- Upright at one side of the load backrest on a forklift's carriage. The backrest stops goods from sliding back toward the mast.
- Heights count from the top of the forks.
- The post stands against the outer side of a steel bar, 31 mm deep fore and aft, which rises from 147 to 430. The bar has two M10 threads at 209 and 402, 16 mm behind its front edge.
- A cross rail, 30 × 8 mm, joins the two posts at 812 to 820. A short sill of the same section meets each post at 440.
- The backrest must come off as one unit.
- Load: goods lean on the top rail with 1 kN, shared by both posts.
- 600 a year.

Goods push the backrest rearward, so I turn the post's broad side that way: a 30 × 10 mm flat bar, with its 30 mm fore and aft. This also matches the depth of the rails that are welded to it.

It runs from 147 to 820, the foot of the bar's upper part to the top of the cross rail, so it is 673 long. Two 11 mm holes let M10 bolts through into the bar, and the whole backrest comes off with four of them. They sit at 209 and 402, where the bar has its threads. A third hole between them, at 264, would meet no thread and serve nothing else, so there is none.

The upper bolt hole is the weakest place. Half of 1 kN acts 418 mm above it, which is 209 N m. With the hole taken out, the section has 1,426 mm³, so it sees 147 MPa. That is well under the 355 MPa of S355.

Sawing to length and drilling in a jig are the only cuts.

CAD program (build123d, mm):

```python
"""Backrest post."""

import math
from build123d import *

REST_Z = (147, 820)
REST_BOLTS = (209, 402)
Y = (0, 1, 0)
Z = (0, 0, 1)
CUT = Mode.SUBTRACT


def sin(degrees):
    return math.sin(math.radians(degrees))


def tan(degrees):
    return math.tan(math.radians(degrees))


def outline(*corners):
    """A polygon; a corner's third number is its radius."""
    with BuildSketch(mode=Mode.PRIVATE) as s:
        with BuildLine():
            ends = []
            for before, corner, after in zip(corners[-1:] + corners[:-1], corners, corners[1:] + corners[:1]):
                p = Vector(corner[:2])
                if len(corner) > 2 and corner[2]:
                    a, b = (Vector(before[:2]) - p).normalized(), (Vector(after[:2]) - p).normalized()
                    r, half = corner[2], a.get_angle(b) / 2
                    ends.append((p + a * r / tan(half), p + b * r / tan(half)))
                    ThreePointArc(ends[-1][0], p + (a + b).normalized() * (r / sin(half) - r), ends[-1][1])
                else:
                    ends.append((p, p))
            for (_, a), (b, _) in zip(ends, ends[1:] + ends[:1]):
                if (a - b).length > 1e-5:
                    Line(a, b)
        make_face()
    return s.sketch


def rect(u0, u1, v0, v1, r=0):
    return outline((u0, v0, r), (u1, v0, r), (u1, v1, r), (u0, v1, r))


def pad(w, h, r=0, centre=(0, 0)):
    return rect(centre[0] - w / 2, centre[0] + w / 2, centre[1] - h / 2, centre[1] + h / 2, r)


def discs(d, points=((0, 0),)):
    with BuildSketch(mode=Mode.PRIVATE) as s:
        with Locations(*points):
            Circle(d / 2)
    return s.sketch


def laid(way, level, sketch):
    return (Plane.YZ.offset(level) if way[0] else Plane.XZ.offset(-level) if way[1] else Plane.XY.offset(level)) * sketch


def slab(way, start, end, sketch, mode=Mode.ADD, taper=0):
    """Extrudes a sketch along x, y or z, from one level to another."""
    extrude(laid(way, start, sketch), abs(end - start), dir=Vector(way) * math.copysign(1, end - start), taper=taper, mode=mode)


def holes(way, start, end, d, points=((0, 0),)):
    slab(way, start, end, discs(d, points), CUT)


with BuildPart() as p:
    slab(Z, *REST_Z, pad(30, 10))
    holes(Y, -5, 5, 11, [(0, z) for z in REST_BOLTS])

result = p.part
```
